An upright wall parts the front bay of a delivery robot from its cargo container, and carries the motor that opens the lid.

Datum: deck surface, centre line, and the wall's front face, in mm.

- Side frames at ±250: M4 screws 15 ahead, at heights 67 and 242
- Deck: 4 mm rivets 17 behind, at ±150. A service cover in the deck must lift out between ±100
- Container: its front wall stands 43 behind near the floor and pushes forward with 100 N under braking. A rubber buffer on an M5 screw at height 247 steadies it
- Lid motor: shaft at height 284, 12 pilot, M3 at ±13
- Two belt tensioners at ±131.5, adjustable from height 235 to 252
- Backup battery, 0.4 kg, in front: M4 at 95 to one side, heights 80 and 204
- 1,000 a year

Many things hang on this wall but none is heavy, so one folded sheet does: 5052-H32, 2 mm, laser-cut. At 1,000 a year it needs no tooling, and all holes come from the same cut.

The container's push is taken low down. Two feet run back along the deck and turn up 15 mm against its front wall. Half of 100 N on each bends the 115 mm wide upturn to about 10 MPa. The feet leave the middle 210 mm free, so the deck's cover lifts out.

Small tabs fold forward at both sides and take nuts for the frames' screws. The top rises at the centre to carry the lid motor and slopes down beside it.

The tensioners run in upright slots, 4.5 mm wide, so each belt is set by sliding its screw. Four rounded windows take out weight; the place behind the backup battery stays closed for its mounts.

CAD program (CadQuery, mm):

```python
"""Bulkhead. Its feet turn up, and stop the cargo box by its front wall, just above the floor.

Drawn in the robot's coordinates: x runs rearward, y to the right and z up. The wall's front face is at x = -202, and the deck surface at z = 308.
"""

import math
import cadquery as cq

SHEET, THIN, LEG, LEG_HOLE = 3, 2, 25, 15
BEND_R = {SHEET: 4, THIN: 2.5}
DECK_Z = 305
FRAME_Y = 250
BULKHEAD_X, BULKHEAD_TOP, BULKHEAD_TABS_Z, BULKHEAD_FOOT_Y = -200, 612, (375, 550), 150
LEAD_Y = 263
LEAD_Z = 592
IDLER_SLOT = (540, 563)
BOX_X, BOX_SIZE, BOX_WALL, BOX_DRAFT, BOX_RUNNER = 104, (520, 468, 286), 2.5, 0.75, 3
BOX_STOP_Y, BOX_STOP_H, FRONT_BUFFER_Z = 220, 15, 555
CASE_COVER = (556, 200, 20)
BACKUP_AT = (95, 450)
BOX_EAR = 62
MOTOR_SCREW = 13
X, Y, Z = cq.Vector(1, 0, 0), cq.Vector(0, 1, 0), cq.Vector(0, 0, 1)
BOTH = (-1, 1)
CLEAR = {3: 3.4, 4: 4.5, 5: 5.5, 6: 6.6, 8: 9}
CLINCH = {4: (5.4, 7.9), 5: (6.4, 8.7)}  # self-clinching nuts: hole, body
RIVET_HOLE = 4.1
DECK_TOP = DECK_Z + SHEET
BULKHEAD_FRONT = BULKHEAD_X - THIN


def pair(centre, du, dv=0):
    """Two points, either side of a centre."""
    return [(centre[0] + s * du, centre[1] + s * dv) for s in BOTH]


def symmetric(half):
    """An outline from its right half."""
    return half + [(-a, b) for a, b in half[::-1]]


def flange(start, end, out, fold, t, leg=LEG):
    """A flange bent onto the sheet's edge from start to end. These lie on the inner face; out points off the sheet, fold along the leg."""
    r, start, end = BEND_R[t], cq.Vector(*start), cq.Vector(*end)
    normal, c = out.cross(fold), math.sqrt(0.5)
    return (
        cq.Workplane(cq.Plane(origin=start, xDir=out, normal=normal))
        .moveTo(0, 0)
        .threePointArc((r * c, r - r * c), (r, r))
        .lineTo(r, leg)
        .lineTo(r + t, leg)
        .lineTo(r + t, r)
        .threePointArc(((r + t) * c, r - (r + t) * c), (0, -t))
        .close()
        .extrude((end - start).dot(normal))
    )


def windows(centres, width, height, radius):
    """Cutters for rounded windows through the wall."""
    return (
        cq.Workplane("YZ", origin=(BULKHEAD_X, 0, 0))
        .pushPoints(centres)
        .box(width, height, 2 * (SHEET + 1))
        .edges("|X")
        .fillet(radius)
    )


BULKHEAD_MOUNTS = [(BULKHEAD_FRONT - LEG_HOLE, z) for z in BULKHEAD_TABS_Z]
FOOT_RIVETS = pair((BULKHEAD_X + LEG_HOLE, 0), 0, BULKHEAD_FOOT_Y)
BULKHEAD_EARS = pair(BACKUP_AT, 0, BOX_EAR)
MOTOR_SCREWS = pair((0, LEAD_Z), MOTOR_SCREW)

r, stop = BEND_R[THIN], BOX_X - BOX_SIZE[0] / 2 - BOX_WALL - (THIN + BOX_STOP_H - BOX_RUNNER) * math.tan(math.radians(BOX_DRAFT))
toe = stop - THIN - r
half, gap, low = FRAME_Y - THIN - r, CASE_COVER[1] / 2 + 5, DECK_TOP + THIN + r

part = (
    cq.Workplane("YZ", origin=(BULKHEAD_FRONT, 0, 0))
    .polyline(symmetric([(gap, low + 3), (gap, low), (half, low), (half, LEAD_Z - 22), (60, LEAD_Z - 22), (25, BULKHEAD_TOP)]))
    .close()
    .extrude(THIN)
)
for s in BOTH:
    part = part.union(flange(*[(BULKHEAD_X, s * y, low) for y in (gap, BOX_STOP_Y)], -Z, X, THIN, toe - BULKHEAD_X))
    part = part.union(flange(*[(toe, s * y, DECK_TOP + THIN) for y in (gap, BOX_STOP_Y)], X, Z, THIN, BOX_STOP_H))
    for z in BULKHEAD_TABS_Z:
        part = part.union(flange(*[(BULKHEAD_FRONT, s * half, z + dz) for dz in (-15, 15)], Y * s, -X, THIN))

part = part.cut(cq.Workplane("XZ").pushPoints(BULKHEAD_MOUNTS).circle(CLINCH[4][0] / 2).extrude(FRAME_Y, both=True))
part = part.cut(cq.Workplane("XY", origin=(0, 0, DECK_TOP)).pushPoints(FOOT_RIVETS).circle(RIVET_HOLE / 2).extrude(THIN))
for places, d in ((BULKHEAD_EARS, CLINCH[4][0]), (MOTOR_SCREWS, CLEAR[3]), ([(0, LEAD_Z)], 12.3), ([(0, FRONT_BUFFER_Z)], CLEAR[5])):
    part = part.cut(cq.Workplane("YZ", origin=(BULKHEAD_FRONT, 0, 0)).pushPoints(places).circle(d / 2).extrude(THIN))
part = part.cut(windows([(y, (335 + 525) / 2) for y in (-186, -93, 0, 186)], 72, 525 - 335, 20))
part = part.cut(windows([(s * LEAD_Y / 2, sum(IDLER_SLOT) / 2) for s in BOTH], CLEAR[4], IDLER_SLOT[1] - IDLER_SLOT[0], 2))  # to tension the belts

result = part
```
